- Front lid of a small peristaltic pump on a spraying drone; it comes off to change the tube.
- Datum: pump shaft's axis at the housing's open face, y toward the hose side, z out of the pump, mm.
- Housing: 52 wide, from y −26 to 37. Holes for 2.9 mm tapping screws at (±20, −21) and (0, 32).
- Two hose elbows lie in open slots in the wall at y 33.4 to 37. Their necks are 6.4 across, at x ±18, centred at z −12, and must not slip out.
- The pump hangs from a deck at y 37. The elbows' 11 mm bodies stand in 12 mm holes in it, and on the two middle pumps the granule spreader is only 4 mm from the lid.
- The turning roller head ends at z −1.1, and the shaft that carries it at z −1.
- Spray and dirt outside; no pressure inside unless a tube bursts.
- 20,000 a year.

Almost nothing pushes on this lid, so a flat 2 mm plate of glass-filled nylon is enough. The inside face stays flat, because the roller head and its shaft turn only 1 mm away. Three 3.3 mm holes take the tapping screws, and the edge is drafted 2°.

What makes it more than a plate is the pair of tongues on the back. Each is 6.4 mm wide and 2 mm thick, and enters the open slot over an elbow's neck. It reaches 8.7 mm in and stops 0.1 mm short of the neck. The elbow is shut in without clips. To change a tube, the hoses are pulled off and the pump is unscrewed and lowered from its deck; then the elbow is free once the lid is off. That suits a tube that wears and has to be changed in the field.

Plate and tongues draw from a plain two-part mould without slides.

CAD program (CadQuery, mm):

```python
"""Pump cover."""

import cadquery as cq

PUMP_DROP = 37
PUMP_DEPTH = 28
TRACK_R = 23
TUBE_BORE = 6.4
TUBE_R = 18
TUBE_Z = 16
PUMP_COVER_SCREWS = [(-20, -21), (20, -21), (0, 32)]

COVER_T = 2

bottom, top = -TRACK_R - 3, PUMP_DROP - 1
outline = (
    cq.Sketch()
    .push([(0, (bottom + top) / 2)])
    .rect(2 * (TRACK_R + 3), top - bottom)
    .reset()
    .vertices("<Y")
    .fillet(6)
    .reset()
    .vertices(">Y")
    .fillet(2)
    .reset()
)
cover = cq.Workplane("XY").placeSketch(outline).extrude(COVER_T, taper=2)

# tongues that shut the elbows in
tongues = (
    cq.Workplane(cq.Plane((0, 0, 0), (1, 0, 0), (0, 0, -1)))
    .pushPoints([(x, 2.1 - PUMP_DROP) for x in (-TUBE_R, TUBE_R)])
    .rect(6.4, 2)
    .extrude(PUMP_DEPTH - TUBE_Z - TUBE_BORE / 2 - 0.1, taper=1)
)
cover = cover.union(tongues)

screws = cq.Workplane("XY").pushPoints(PUMP_COVER_SCREWS).circle(3.3 / 2).extrude(COVER_T)
cover = cover.cut(screws)

result = cover
```
